- The long lid on the open side of a robot's cast upper arm; 50 a year.
- Datum: the seam plane and the axis of the shoulder barrel.
- The arm's outline at the seam: barrels of radius 63 at 0 and 58 at 425, with a beam 62 wide between them, blended in. A 0.4 gasket lies between.
- M3 threads in the arm at (44, ±31), (−54, 0), (384, ±29) and (475, 0).
- In each barrel a circuit board, 80 across, stands 12.6 out of the seam; its plugs reach about 6 further. Leads of 4 and 2.5 run from one to the other. Over each board a lead of 4 also bends into the joint's hollow shaft, and reaches about 8 past the board.
- A ring 72 across is glued on outside over each barrel's axis.
- A 10 wide band clamp is drawn round arm and lid at 285.
- The arm gets to about 47 °C. Indoors, painted.

The leads that bend into the joints set the depth. They reach about 20.6 past the seam, 2 more than the plugs, so the pocket is 21 deep under a 3 mm top, 24 in all. With the gasket, about 0.8 mm stays free over these leads, and nearly 3 over the plugs.

The lid is 546 long but flat on both sides, so it can be routed from ABS plate in two set-ups, pocket and outside. Fifty a year don't justify a mould, and ABS stands the 47 °C.

The outline follows the arm at the seam, and the outer edge is rounded at 10. Inside, one pocket joins both barrels and gives the leads their way. Its walls are 7 thick along the beam, where the band clamp squeezes, and 13 to 13.5 round the barrels, where the screws pass.

The six screw heads sit in deep bores, 14 from the seam. M3 × 20 screws are then long enough, and nothing stands out of the painted face. The flat top leaves a seat for each glued ring.

The model, in FreeCAD:

```python
"""Upper arm cover. The harness runs from barrel to barrel in its pocket."""

import math
import FreeCAD as App
import Part
from FreeCAD import Vector

UPPER_ARM = 425
BIG_R = 63
ELBOW_R = 58
# two barrels and the beam between; z = 0 is the cover's seam
RADII = (BIG_R, ELBOW_R)
HALF = 31
BLEND = 110
COVER = 24
RIMS = (13.5, 13)
SIDE = 7
BOSSES = (54, 50)
COVER_EDGE = 10
COVER_TOP = 3
COVER_SEAT = 14
BOSS_ANGLES = (35, 180, 325)
CLEAR = {2.5: 2.9, 3: 3.4, 4: 4.5, 5: 5.5, 6: 6.6, 8: 9}
HEAD = {2.5: 4.5, 3: 5.5, 4: 7, 5: 8.5, 6: 10, 8: 13}


def polar(r, angle):
    return r * math.cos(math.radians(angle)), r * math.sin(math.radians(angle))


def rounds(d, z0, z1, at):
    return Part.makeCompound([Part.makeCylinder(d / 2, z1 - z0, Vector(x, y, z0)) for x, y in at])


def raised(face, z0, z1):
    return face.translated(Vector(0, 0, z0)).extrude(Vector(0, 0, z1 - z0))


def dog_bone(rims=(0, 0), side=0, blend=None):
    """A link's outline at the seam: two circles, the beam, and blends between them."""
    half = HALF - side
    blend = blend or BLEND + side
    edges = []
    beam_ends = []
    for x, barrel_r, rim, way in zip((0, UPPER_ARM), RADII, rims, (1, -1)):
        r = barrel_r - rim
        run = math.sqrt((r + blend) ** 2 - (half + blend) ** 2)
        centre = Vector(way * run, half + blend, 0)
        on_circle = centre * (r / (r + blend))
        on_beam = Vector(way * run, half, 0)
        middle = centre + (on_circle + on_beam - centre * 2).normalize() * blend
        for s in (1, -1):
            points = [Vector(x + p.x, s * p.y, 0) for p in (on_circle, middle, on_beam)]
            edges.append(Part.Arc(*points).toShape())
        edges.append(Part.Arc(Vector(x + on_circle.x, on_circle.y, 0),
                              Vector(x - way * r, 0, 0),
                              Vector(x + on_circle.x, -on_circle.y, 0)).toShape())
        beam_ends.append(x + way * run)
    for y in (half, -half):
        edges.append(Part.LineSegment(Vector(beam_ends[0], y, 0), Vector(beam_ends[1], y, 0)).toShape())
    return Part.Face(Part.Wire(Part.sortEdges(edges)[0]))


def boss_points():
    points = []
    for a in BOSS_ANGLES:
        points.append(polar(BOSSES[0], a))
        x, y = polar(BOSSES[1], a)
        points.append((UPPER_ARM - x, y))
    return points


def cover_pocket():
    """Its tight blends leave a full seat under each screw."""
    return dog_bone(RIMS, SIDE, 6)


part = raised(dog_bone(), -COVER, 0)
part = part.makeFillet(COVER_EDGE, [e for e in part.Edges if abs(e.CenterOfMass.z + COVER) < 1e-3])
part = part.cut(raised(cover_pocket(), COVER_TOP - COVER, 0))
part = part.cut(rounds(CLEAR[3], -COVER, 0, boss_points()))
part = part.cut(rounds(HEAD[3] + 0.5, -COVER, -COVER_SEAT, boss_points()))

result = part
Part.show(result)
```
